A tie is needed between the left and right frames of a drone's landing gear, 100 a year. It must come out again when a frame is replaced.

Measure from the aircraft's middle. On each side a fixed round socket of 28.4 mm bore faces inward. Its mouth is at 219.6 mm, and the leg behind it starts at 272 mm at its nearest, with a weld in the corner. An upright M5 bolt passes through each socket at 235.6 mm.

When the aircraft lands at 3 g the legs spread and pull 950 N on the tie. Gravel, rain and mud are normal. The bolts are only tightened snug, so they work in shear.

A straight pull between two round sockets needs no more than a tube: 6061, 28 mm outside, sawn to length, drilled and anodised. It leaves 0.4 mm of play in the 28.4 mm bores.

The length is 536 mm. Each end then sits 48 mm deep in its socket and stops 4 mm short of the leg at the nearest point.

The load enters through the M5 bolts, so the wall is chosen at the holes. With 3 mm, the bolt bears at 950 / (2 × 5 × 3) = 32 MPa, which keeps the holes from wearing oval under repeated landings.

The 5.5 mm holes are 471 mm apart and go through both walls. Almost 30 mm of tube remains beyond each, so tear-out is no concern.

The part in CadQuery (millimetres):

```python
"""Cross rail."""

import math
import cadquery as cq

ARM_Z = 960
CLEAR = {3: 3.4, 4: 4.5, 5: 5.5, 6: 6.6, 8: 9}
PLATE_T = 3
HUB_GAP = 62
DECK_Z = HUB_GAP / 2 + PLATE_T
BELLY_Z = -DECK_Z
SKID_X = 520
SKID_Z = 26
LEG_XY = 203
PAD_T = 5
LEG_TOP_Z = ARM_Z + BELLY_Z - PAD_T
LEG_SPLAY = math.degrees(math.atan2(SKID_X - LEG_XY, LEG_TOP_Z - SKID_Z))
RAIL_D = 28
RAIL_WALL = 3
CROSS_RAIL_Z = 654
STUB_L = 78
STUB_BOLT = 62
STUB_GRIP = 48


def leg_x(z):
    return LEG_XY + (LEG_TOP_Z - z) * math.tan(math.radians(LEG_SPLAY))


CROSS_RAIL_HALF = round(leg_x(CROSS_RAIL_Z) - STUB_L + STUB_GRIP)
CROSS_BOLT_X = leg_x(CROSS_RAIL_Z) - STUB_BOLT

# It ties the two side frames; its bolts work in shear, and are only snug.
rail = (
    cq.Workplane("YZ", origin=(-CROSS_RAIL_HALF, 0, 0))
    .circle(RAIL_D / 2)
    .circle(RAIL_D / 2 - RAIL_WALL)
    .extrude(2 * CROSS_RAIL_HALF)
    .copyWorkplane(cq.Workplane("XY", origin=(0, 0, RAIL_D / 2)))
    .pushPoints([(CROSS_BOLT_X, 0), (-CROSS_BOLT_X, 0)])
    .hole(CLEAR[5])
)

result = rail
```
